This part hangs a standard servo, lying on its side, under a robot's deck and holds its gear in mesh. Datum: x 0 on the servo's output axis, positive forward; y 0 on the seat of its ears, with the output toward -y; z 0 on the deck's underside.

- Servo: case 40.4 x 20 mm, centred at x -10.1, z -15. Ear holes at x -34.85 and 14.65, z -10 and -20.
- Gear load at peak torque: 162 N up or down and 59 N rearward, at y -14.75.
- Deck: a reamed 3.03 mm hole at (10.5, 21), a slot for a 3 mm dowel at (-36, 21), and 3.2 mm slots for M3 screws at (-18.5, -0.5) and (1.5, -0.5).
- A circuit board hangs on three M2.5 standoffs at (-6, 32), (-6, 56) and (19.5, 41.5).
- A window in the deck shows the plate, which offers a sensor port there: a 7 mm hole at (-10, 16) with four of 2.5 mm round it, 7.4 mm out, and two more holes and two slots, 2.5 mm wide, beside them.
- Room: a cell holder begins at x -37.8, but a valley in its top leaves y 8.1 to 23.9 free down to z -3. A 5 mm shaft crosses at x 20.5, z -15.

The gear centres must hold without adjustment. 3,000 a year.

Between the servo's case and its neighbours there is room for legs only about 7 mm wide. The gear force acts 16.25 mm from their middle: 162 x 16.25 / 2 = 1,320 N mm for each leg. Across an M3 hole, a leg 3 mm thick has (7 - 3) x 3² / 6 = 6 mm³, so it sees 220 MPa. Aluminium 5052 yields near 195 MPa, so I use S355 steel, laser-cut and folded.

The rear leg stands flush with the case's end and the front leg leaves 0.2 mm, so the gears' thrust seats the servo against the rear leg. A tongue between the legs reaches toward -y to the deck's screws, and round reliefs end both bends.

Dowel holes of 2.98 mm hold their pins by a press fit. They are made in one jig with the servo's threads, after folding. The jig rests against the rear leg's inner edge, for this edge places the servo: its 4.4 mm ear holes leave M3 screws 0.7 mm of play each way. So neither the cutting nor the bend adds an error to the gear centres. A wing and a finger of the same plate carry the board's standoffs.

The part in CadQuery (millimetres):

```python
"""Servo bracket. A plate under the deck, z = 0 on top, with two legs for the servo's ears and a wing for the board."""

import math

import cadquery as cq

SPAN = 97  # between the axles of a track
AXLE_Z = 30
MID_X = -SPAN / 2
DECK_Z = 47.5
SHEET = 2.5
UNDER_DECK_Z = DECK_Z - SHEET
SLOT_ROW_Y = 16.5
WINDOW_HOLES_X = (-14, -8, 38.5)
WINDOW_HOLES_Y = 5
PORT_D, PORT_ARM, SMALL_D, SHORT_SLOT_L = 7, 7.4, 2.5, 4  # a sensor port: one large hole with four small ones round it
DOWELS = [(x, WINDOW_HOLES_Y) for x in WINDOW_HOLES_X[1:]]  # where the deck takes this bracket's dowels, from the body's middle
DOWEL_SEAT_D = 2.98
BRACKET_SCREWS_X = (9.5, 29.5)
SERVO_L = 40.4
SERVO_HOLES_L = 49.5
SERVO_HOLES_W = 10
SERVO_AXIS = 10.1
SERVO_MID = SERVO_AXIS - SERVO_L / 2
SERVO_Y = -16  # underside of its ears
MODULE = 1
SERVO_TEETH = 21
SHAFT_TEETH = 20
GEAR_CENTRES = MODULE * (SERVO_TEETH + SHAFT_TEETH) / 2
BRACKET_T, BRACKET_R, BRACKET_RELIEF = 3, 4, 4
BRACKET_REAR, BRACKET_FRONT, BRACKET_DEEP, BRACKET_TONGUE, BRACKET_CORNER_R = -37.5, 17.3, 30, 7, 2
WING_REAR, WING_FRONT, WING_DEEP, FINGER_W, FINGER_DEEP = -10.5, 24, 46, 9, 60.5  # wing and finger carry the board
DOWEL_LOBE_R = 3.3
BRACKET_LEG_H, SERVO_PLAY = 24, 0.2  # the gears push the servo's case against the rear leg
BRACKET_PORT_X, BRACKET_HOLES, BRACKET_SLOTS = -10, (11, -4), (10, -8.5)
BOARD_X = -7.5
BOARD_Y = 29.5
BOARD_HOLES = ((-19, 13.5), (-19, -10.5), (6.5, 4))
CLINCH_D = 4.2
SIDES = (-1, 1)  # right, left

BRACKET_LEGS = ((BRACKET_REAR, SERVO_MID - SERVO_L / 2), (SERVO_MID + SERVO_L / 2 + SERVO_PLAY, BRACKET_FRONT))
BRACKET_SCREWS = [(MID_X + x + GEAR_CENTRES, -SLOT_ROW_Y - SERVO_Y) for x in BRACKET_SCREWS_X]
BRACKET_DOWELS = [(MID_X + x + GEAR_CENTRES, y - SERVO_Y) for x, y in DOWELS]
BRACKET_CLINCHES = [(BOARD_X + x + GEAR_CENTRES, BOARD_Y - y - SERVO_Y) for x, y in BOARD_HOLES]
BRACKET_DROP = UNDER_DECK_Z - AXLE_Z

bend = BRACKET_R + BRACKET_T
tongue_from, tongue_to = BRACKET_LEGS[0][1] + BRACKET_RELIEF, BRACKET_LEGS[1][0] - BRACKET_RELIEF
finger = WING_REAR + FINGER_W
relief_r = BRACKET_RELIEF / 2

# plate, with the bend reliefs in its outline
plate = (
    cq.Workplane("XY")
    .moveTo(BRACKET_REAR, bend)
    .lineTo(BRACKET_LEGS[0][1], bend)
    .threePointArc((tongue_from - relief_r, bend + relief_r), (tongue_from, bend))
    .lineTo(tongue_from, -BRACKET_TONGUE)
    .lineTo(tongue_to, -BRACKET_TONGUE)
    .lineTo(tongue_to, bend)
    .threePointArc((tongue_to + relief_r, bend + relief_r), (BRACKET_LEGS[1][0], bend))
    .lineTo(BRACKET_FRONT, bend)
    .lineTo(BRACKET_FRONT, BRACKET_DEEP)
    .lineTo(WING_FRONT, BRACKET_DEEP)
    .lineTo(WING_FRONT, WING_DEEP)
    .lineTo(finger, WING_DEEP)
    .lineTo(finger, FINGER_DEEP)
    .lineTo(WING_REAR, FINGER_DEEP)
    .lineTo(WING_REAR, BRACKET_DEEP)
    .lineTo(BRACKET_REAR, BRACKET_DEEP)
    .close()
    .extrude(-BRACKET_T)
    .edges("|Z")
    .filter(lambda e: abs(e.Center().y - bend) > 0.1)  # all corners but those on the bend line
    .fillet(BRACKET_CORNER_R)
)
lobe = cq.Workplane("XY").pushPoints(BRACKET_DOWELS[:1]).circle(DOWEL_LOBE_R).extrude(-BRACKET_T)
port = (
    cq.Workplane("XY", origin=(BRACKET_PORT_X, -SERVO_Y, 0))
    .circle(PORT_D / 2)
    .polarArray(PORT_ARM, 0, 360, 4)
    .circle(SMALL_D / 2)
    .pushPoints([(side * BRACKET_HOLES[0], BRACKET_HOLES[1]) for side in SIDES])
    .circle(SMALL_D / 2)
    .pushPoints([(side * BRACKET_SLOTS[0], BRACKET_SLOTS[1]) for side in SIDES])
    .slot2D(SHORT_SLOT_L + 1, SMALL_D)
    .extrude(-BRACKET_T)
)
bracket = plate.union(lobe).cut(port)

# legs, bent down from the plate
outer, inner = bend * math.sqrt(0.5), BRACKET_R * math.sqrt(0.5)
for x0, x1 in BRACKET_LEGS:
    leg = (
        cq.Workplane("YZ", origin=(x0, 0, 0))
        .moveTo(bend, 0)
        .threePointArc((bend - outer, outer - bend), (0, -bend))
        .lineTo(0, -BRACKET_LEG_H)
        .lineTo(BRACKET_T, -BRACKET_LEG_H)
        .lineTo(BRACKET_T, -bend)
        .threePointArc((bend - inner, inner - bend), (bend, -BRACKET_T))
        .close()
        .extrude(x1 - x0)
    )
    bracket = bracket.union(leg)

result = (
    bracket
    .copyWorkplane(cq.Workplane("XZ", origin=(SERVO_MID, 0, -BRACKET_DROP)))
    .rarray(SERVO_HOLES_L, SERVO_HOLES_W, 2, 2)
    .hole(3, BRACKET_T)  # M3
    .copyWorkplane(cq.Workplane("XY"))
    .pushPoints(BRACKET_DOWELS)
    .hole(DOWEL_SEAT_D, BRACKET_T)
    .pushPoints(BRACKET_SCREWS)
    .hole(3, BRACKET_T)  # M3
    .pushPoints(BRACKET_CLINCHES)
    .hole(CLINCH_D, BRACKET_T)  # self-clinching standoffs M2.5
)
```
